A short cross member is wanted for the landing gear of a farm drone. It keeps a front and a rear leg parallel just below the body, and a small hose fitting is strapped to it.

Put the datum midway between the legs. Their centres are 64 mm to either side, and each leg is 16 mm across. A moulded fitting on each leg grips the member in a 16 mm bore, out to 26 mm from the leg's centre. Two pegs in each fitting, 5.8 mm across, enter the member from opposite sides, 18 mm from the leg's centre, and reach to 5.5 mm from its axis. They stop it turning or pulling out.

Allow 140 N along the member when one foot touches down first. It is sprayed and washed every working day. The year's order is 1,000.

The fittings settle the outside at 16 mm, so standard 6061-T6 tube does the job, sawn, cross-drilled and anodised.

It is 111 mm long. Each end stops 8.5 mm from a leg's centre, which leaves 0.5 mm to the leg's surface; the saw's tolerance then can't push the legs apart.

Two 6 mm holes go through both walls, 46 mm from the middle. They give the 5.8 mm pegs 0.1 mm all round and leave 6.5 mm of tube to the end.

A wall of 1.5 mm is ample. Along the tube, 140 N over 68 mm² is 2 MPa. If two pegs at one end took all of it, they would press on the walls with 140 / (2 x 5.8 x 1.5) = 8 MPa.

The model, in build123d:

```python
"""Tie."""

from build123d import *

UP = (Align.CENTER, Align.CENTER, Align.MIN)
GEAR_D = 16
GEAR_WALL = 1.5
LEG_Y = 64
PEG_HOLE = 6
PEG_BRANCH = 18
END_PLAY = 0.5


def tube(d, wall, length):
    with BuildPart() as part:
        Cylinder(d / 2, length, align=UP)
        Cylinder(d / 2 - wall, length, align=UP, mode=Mode.SUBTRACT)
    return part.part


def bore(at, along, d, depth):
    """A drilled hole's room, from a point along a direction."""
    return Solid.make_cylinder(d / 2, depth, Plane(origin=at, z_dir=along))


def cross_holes(d, places, frame=Location()):
    """Holes along a frame's x, through a landing tube on its z: start, direction, diameter."""
    return [((frame * Pos(-GEAR_D / 2, 0, z)).position, Plane(frame).x_dir, d) for z in places]


TUBE_SHORT = GEAR_D / 2 + END_PLAY   # a tube's end, from the centre of the tube that it meets
CROSS_HALF = LEG_Y - TUBE_SHORT
RUN_HOLES, BRANCH_HOLES = (cross_holes(PEG_HOLE, (-z, z)) for z in (LEG_Y, LEG_Y - PEG_BRANCH))
half = CROSS_HALF
holes = BRANCH_HOLES

with BuildPart() as part:
    with Locations((0, 0, -half)):
        add(tube(GEAR_D, GEAR_WALL, 2 * half))
    add([bore(*hole, GEAR_D) for hole in holes], mode=Mode.SUBTRACT)

result = part.part
```
